Make the outer flux path of a 60 Hz valve coil with an 11 mm core, which also earths the valve and carries the cable entry; it will be cast into an epoxy block 47 mm long and 49 mm wide, and 1,500 are needed a year. Taking its underside and the coil's axis as zero, it spans a spool 34.5 mm across and 36.2 mm high with its end cushions, and holds two flux sleeves, 15.04 mm outside, whose 13 mm bores must both pass a 12.7 mm tube. A 28 mm spring washer presses on the bare underside with about 36 N, a conduit hub with a 21 mm foot stands 21.5 mm from the axis at a height of 24 mm, an earth lead 3 mm thick ends inside that hub at 30 mm, and two live terminals on an 8.3 mm nose pass out at 21 mm.

Flux, earth and cable entry all meet in this piece, so it is one strip of mild steel, which is magnetic and can be welded. It is laser cut and bent twice to a C, then zinc plated against rust.

The strip is 32 × 3 mm, 96 mm², as much as the core's 95 mm². At the lead hole 58 mm² remain, over a short length.

The legs reach 16 mm behind the axis. With the 32 mm width, the whole 28 mm washer lies on steel.

Bends of 6 mm outside radius leave 30 mm of flat back for the hub's 21 mm foot. The lead hole is 12.5 mm wide, which keeps 2 mm all round the terminals' nose for resin. It lies 3 mm below the hub's axis, so that the earth lead finds solid steel above it.

The bends' 3 mm inside radius starts 15.5 mm from the axis. End cushions as wide as the spool reach 17.25 mm, where the steel rises 0.56 mm into their 0.8 mm of silicone. The cushions' designer is therefore asked to make them 31 mm across, so that they end where the legs are still flat. The hard bobbin between them clears the bends by 0.2 mm.

Both 15 mm bores are reamed in line after bending. The tube has only 0.3 mm of play in the sleeves, less than two bends can be trusted to keep.

The model, in FreeCAD:

```python
"""Yoke."""

import FreeCAD as App
import Part
from FreeCAD import Vector

COIL_H = 47
COIL_L = 47
COIL_RIM = 0.8
HUB_Z = 26
YOKE_T = 3
YOKE_W = 32
YOKE_TAIL = 16
SLEEVE_D = 15
SKIN = 2
LEAD_HOLE_D = 12.5
LEAD_DROP = 3
NAMEPLATE_Z = COIL_H - COIL_RIM
YOKE_H = NAMEPLATE_Z - 2 * SKIN
YOKE_X = COIL_L / 2 - SKIN


def block(inset):
    """A block from the yoke's tail, with its two far corners rounded."""
    x = YOKE_X - inset
    box = Part.makeBox(YOKE_TAIL + x, YOKE_W, YOKE_H - 2 * inset,
                       Vector(-YOKE_TAIL, -YOKE_W / 2, inset))
    corners = [e for e in box.Edges
               if abs(e.CenterOfMass.x - x) < 1e-4 and abs(e.CenterOfMass.y) < 1e-4]
    return box.makeFillet(2 * YOKE_T - inset, corners)


yoke = block(0).cut(block(YOKE_T))
sleeve_hole = Part.makeCylinder(SLEEVE_D / 2, YOKE_H + 2, Vector(0, 0, -1))
lead_hole = Part.makeCylinder(LEAD_HOLE_D / 2, YOKE_T + 2,
                              Vector(YOKE_X - YOKE_T - 1, 0, HUB_Z - SKIN - LEAD_DROP),
                              Vector(1, 0, 0))

result = yoke.cut(sleeve_hole).cut(lead_hole).removeSplitter()
Part.show(result)
```
